The upper link of a lift arm ends in a short neck that reaches into the nose post and holds the pivot there. We need that neck, 60 a year.

Measure from the pivot. A steel sleeve 35 mm across and 101.6 mm long crosses the neck at the pivot; its M8 set screw is driven from straight above. Behind, the neck meets an upright steel plate, 88 mm high, whose face is 77.5 mm from the pivot.

The post stays upright while the link swings from −35 to +31 degrees, overrun included. The post's front wall has its inner face 31.5 mm ahead of the pivot, and the window in its rear wall is 86 mm wide. The link pulls with up to 0.9 kN at rated load and carries about 0.1 kN of its own weight. It will be painted.

Strength hardly matters at 0.9 kN; holding the sleeve square and swinging clear do. I take a piece of S355 square tube, 76.2 mm with a 4.76 mm wall, centred on the pivot. It leaves 4.9 mm a side in the window. Two walls 66.7 mm apart grip the sleeve, which is welded into 35.2 mm holes.

The tube is sawn 99.5 mm long: 77.5 mm back to the plate, where it is welded, and 22 mm past the pivot. A square end would put its corner 39 mm ahead at 32 degrees, through the post's wall at 31.5 mm. So beyond 19 mm above and below the pivot the end is cut back at 35 degrees. The corners then stay at least 2.4 mm inside the wall over the whole swing.

A 12 mm hole in the top lets the key reach the set screw. End and sleeve hole are milled in one set-up.

The model, in OpenSCAD:

```openscad
// Front stub.

$fn = 96;

X_MAST = -95.25;
LINK = 1219.2;
X_NOSE = X_MAST - LINK;
LINK_TUBE = [76.2, 76.2, 4.76, 9.5];  // width, height, wall, corner
SLEEVE = 35;
LINK_END = 22;
LINK_POINT = 19;
LINK_RAKE = 35;
KEY_HOLE = 12;
X_FORK = [-1237, -381];

FRONT_STUB = X_FORK[0] - X_NOSE;
length = FRONT_STUB;
eps = 0.1;

module rounded_rectangle(width, height, corner) {
    offset(r = corner)
        square([width - 2 * corner, height - 2 * corner], center = true);
}

module tube_section(width, height, wall, corner) {
    difference() {
        rounded_rectangle(width, height, corner);
        rounded_rectangle(width - 2 * wall, height - 2 * wall, corner - wall);
    }
}

// What is taken off the link's end beyond the pivot, so that it swings inside its post.
module link_end_cut() {
    tall = LINK_TUBE[1];
    back = LINK_END - (tall - LINK_POINT) * tan(LINK_RAKE);
    rotate([90, 0, 0])
        linear_extrude(2 * LINK_TUBE[0], center = true)
            polygon([
                [-back, tall],
                [-LINK_END, LINK_POINT],
                [-LINK_END, -LINK_POINT],
                [-back, -tall],
                [-LINK_END - 50, -tall],
                [-LINK_END - 50, tall]
            ]);
}

difference() {
    // The tube starts a little long; the end cut trims it to LINK_END.
    translate([-LINK_END - 1, 0, 0])
        rotate([90, 0, 90])
            linear_extrude(length + LINK_END + 1)
                tube_section(LINK_TUBE[0], LINK_TUBE[1], LINK_TUBE[2], LINK_TUBE[3]);

    link_end_cut();

    // Pivot sleeve, through both sides
    rotate([90, 0, 0])
        cylinder(d = SLEEVE + 0.2, h = LINK_TUBE[0] + 2 * eps, center = true);

    // Key hole, through the top wall only
    translate([0, 0, LINK_TUBE[1] / 4])
        cylinder(d = KEY_HOLE, h = LINK_TUBE[1] / 4 + eps);
}
```
